- Lower half of a plug-in obstacle sensor, fitted to a drone's back and pulled off by hand.
- Datum: z = 0 on the rim of the drone's socket, origin at the socket's middle, y rearward.
- Socket: 15 x 16 mm inside, open below z -7.4. A key 1.2 mm wide stands in the middle of its rear wall. The drone's circuit board is at z -11.1.
- The sensor's upper half meets this part at z 6.1. Half widths there are 11.9 at y -17.5, 13.5 at y 2 and 11.2 at y 18.2.
- Sensor board: underside at z 2.1, with 1.4 x 5 mm screws from below at (6.3, -10.5) and (-6, 11).
- Four-pin plug under the board at (0, -4.8), body 10.2 x 2.5 mm.
- Four 3 mm emitters face outward, axes at z 6.1, on the centre lines x = 0 and y = 2.
- Load: pushing in and pulling off by hand, many times.
- 100,000 a year at most.

The user must be able to fit this without tools and not the wrong way round. I mould it in ABS as a shallow tub with 1.1 mm walls, and give it two springy hooks under the floor.

Each hook is 5 mm wide, 1 mm thick and about 8 mm long from the floor to its barb. The barb reaches 0.4 mm past the socket's wall, so entering strains the hook by 1.5 x 1 x 0.4 / 8² = 0.9%, which ABS can take repeatedly if the root is rounded. Sharp corners at the floor would about double the strain there, to some 2%, and the hook might crack after many fittings. So its inner face and its sides run into the floor with a radius of 0.5 mm. Its outer face, which is stretched, meets no corner there: it runs straight up through an opening in the floor that reaches 1 mm past the hook at each end. The barb's upper side is a 45° ramp, so a firm pull releases it.

Ribs ahead of and behind the hooks fit the socket with 0.15 mm to spare. The rear rib is split round the key, so the unit cannot go in reversed.

Openings in the floor beside the hooks let the mould reach the barbs' catching faces without slides. Two bosses carry the board at z 2.1, with recesses for the screw heads. The tub's edge has the lower half of each emitter port.

The model, in CadQuery:

```python
"""Turret base, the sensor's lower half. The brief's origin lies at (0, -22, 49.4) here; the axes point the same way."""

import math
import cadquery as cq

WALL = 1.2
RIB = 1.1
DRAFT = 0.6  # degrees on ribs, bosses and deep walls
PLAY = 0.1  # a side, round the emitters; the hooks and the key have twice this
CLEAR_D = 1.6
WELL_D, WELL_OUT = 3.1, 5  # a head's recess, and the cup round it
SOCKET_HALF, SOCKET_Y, SOCKET_Z = 7.5, (-30, -14), 42  # for the turret's neck
TURRET_Z, TURRET_SEAM, TURRET_WALL, TURRET_LEAN = 49.4, 55.5, 1.1, 12
TURRET_PLAN = [(11.9, -39.5, 3), (13.5, -20, 20), (11.2, -3.8, 4.5)]
EMITTER_D = 3
EMITTER_L = 5.2
EMITTERS = [(14, -20, 0), (0, -3.3, 90), (-14, -20, 180), (0, -40, 270)]  # tip and direction
TURRET_SCREWS = [(6.3, -32.5), (-6, -11)]
TURRET_BOARD_Z = 51.5
HOOK_Y, HOOK_W, HOOK_T, HOOK_BARB, HOOK_CREST, HOOK_Z = -21, 5, 1, 0.4, 41.5, 40.1
HOOK_R = 0.5  # where a hook's inner face and sides meet the floor
HEADER_AT = (0, -26.8)
PITCH = 2.54


def tan(degrees):
    return math.tan(math.radians(degrees))


def whole(half):
    """A symmetric outline from its +x half, which runs from nose to tail."""
    return [*half, *[(-x, y) for x, y in reversed(half)]]


def posts(spots, d, z0, z1):
    return cq.Workplane(origin=(0, 0, z0)).pushPoints(spots).circle(d / 2).extrude(z1 - z0)


def ribs(spots, length):
    """Drafted ribs under the floor, sized at the free edge."""
    height = TURRET_Z - (SOCKET_Z + 0.5)
    spread = 2 * height * tan(DRAFT)
    return (
        cq.Workplane(origin=(0, 0, TURRET_Z))
        .pushPoints(spots)
        .rect(length + spread, RIB + spread)
        .extrude(-height, taper=DRAFT)
    )


floor, face = TURRET_Z + TURRET_WALL, SOCKET_HALF - 2 * PLAY
root, spread = face - HOOK_T - 0.15, HOOK_W / 2 + 2 * HOOK_R  # the hook's inner face at the floor, and half the length of its opening

# The tub
outline = whole([(x, y) for x, y, _ in TURRET_PLAN])
plan = cq.Sketch().polygon([*outline, outline[0]])
for (_, _, radius), corners in zip(TURRET_PLAN, ("<Y", "<X or >X", ">Y")):
    plan = plan.vertices(corners).fillet(radius).reset()

base = (
    cq.Workplane(origin=(0, 0, TURRET_SEAM))
    .placeSketch(plan)
    .extrude(TURRET_Z - TURRET_SEAM, taper=TURRET_LEAN)
    .faces(">Z")
    .wires()
    .toPending()
    .offset2D(-TURRET_WALL)
    .cutBlind(floor - TURRET_SEAM, taper=TURRET_LEAN)
)

# Emitter ports
port = cq.Workplane("YZ", origin=(1.2 - EMITTER_L, 0, 0)).circle(EMITTER_D / 2 + PLAY).extrude(EMITTER_L)
for x, y, direction in EMITTERS:
    base = base.cut(port.rotate((0, 0, 0), (0, 0, 1), direction).translate((x, y, TURRET_SEAM)))

# Screw bosses, of diameter WELL_OUT at their free end
boss_h = TURRET_BOARD_Z - floor
bosses = (
    cq.Workplane(origin=(0, 0, floor))
    .pushPoints(TURRET_SCREWS)
    .circle(WELL_OUT / 2 + boss_h * tan(DRAFT))
    .extrude(boss_h, taper=DRAFT)
)
base = (
    base.union(bosses)
    .cut(posts(TURRET_SCREWS, WELL_D, TURRET_Z, TURRET_Z + WALL))
    .cut(posts(TURRET_SCREWS, CLEAR_D, TURRET_Z, TURRET_BOARD_Z))
)

# Ribs that locate in the socket
base = base.union(ribs([(0, SOCKET_Y[0] + 0.15 + RIB / 2)], 2 * (SOCKET_HALF - 1.6)))
x0, x1 = WALL / 2 + 2 * PLAY, 4
rib_x, rib_y = (x0 + x1) / 2, SOCKET_Y[1] - 0.15 - RIB / 2
base = base.union(ribs([(rib_x, rib_y), (-rib_x, rib_y)], x1 - x0))

# Openings behind the hooks
windows = (
    cq.Workplane(origin=(0, 0, TURRET_Z))
    .pushPoints([(face + 0.3, HOOK_Y), (-face - 0.3, HOOK_Y)])
    .rect(1.6, 2 * spread)
    .extrude(TURRET_WALL)
)
base = base.cut(windows)

# Hooks
profile = [
    (root - 2 * HOOK_R, floor),
    (root - 2 * HOOK_R, TURRET_Z),
    (root, TURRET_Z),
    (face - HOOK_T, HOOK_Z),
    (face - 0.2, HOOK_Z),
    (SOCKET_HALF + HOOK_BARB, HOOK_CREST - PLAY),
    (SOCKET_HALF + HOOK_BARB, HOOK_CREST + PLAY),
    (face, HOOK_CREST + PLAY + HOOK_BARB + 2 * PLAY),
    (face - 0.08, floor),
]  # its back is a 45 degree ramp
front = whole([(HOOK_W / 2, HOOK_Z - 1), (HOOK_W / 2, TURRET_Z), (spread, TURRET_Z), (spread, TURRET_SEAM)])  # the hook's width, seen along x
hook_front = (
    cq.Workplane("YZ", origin=(0, HOOK_Y, 0))
    .polyline(front)
    .close()
    .extrude(10)
    .edges(
        cq.selectors.BoxSelector(
            (0, HOOK_Y - HOOK_W / 2 - 0.1, TURRET_Z - 0.1),
            (10, HOOK_Y + HOOK_W / 2 + 0.1, TURRET_Z + 0.1),
        )
    )
    .fillet(HOOK_R)
)
hook = (
    cq.Workplane("XZ", origin=(0, HOOK_Y + HOOK_W, 0))
    .polyline(profile)
    .close()
    .extrude(2 * HOOK_W)
    .edges(cq.selectors.NearestToPointSelector((root, HOOK_Y, TURRET_Z)))
    .fillet(HOOK_R)
    .intersect(hook_front)
)
base = base.union(hook).union(hook.mirror("YZ"))

# Header opening
header = cq.Workplane(origin=(*HEADER_AT, TURRET_Z)).rect(4 * PITCH + 0.6, PITCH + 0.6).extrude(TURRET_WALL)
base = base.cut(header)

result = base
```
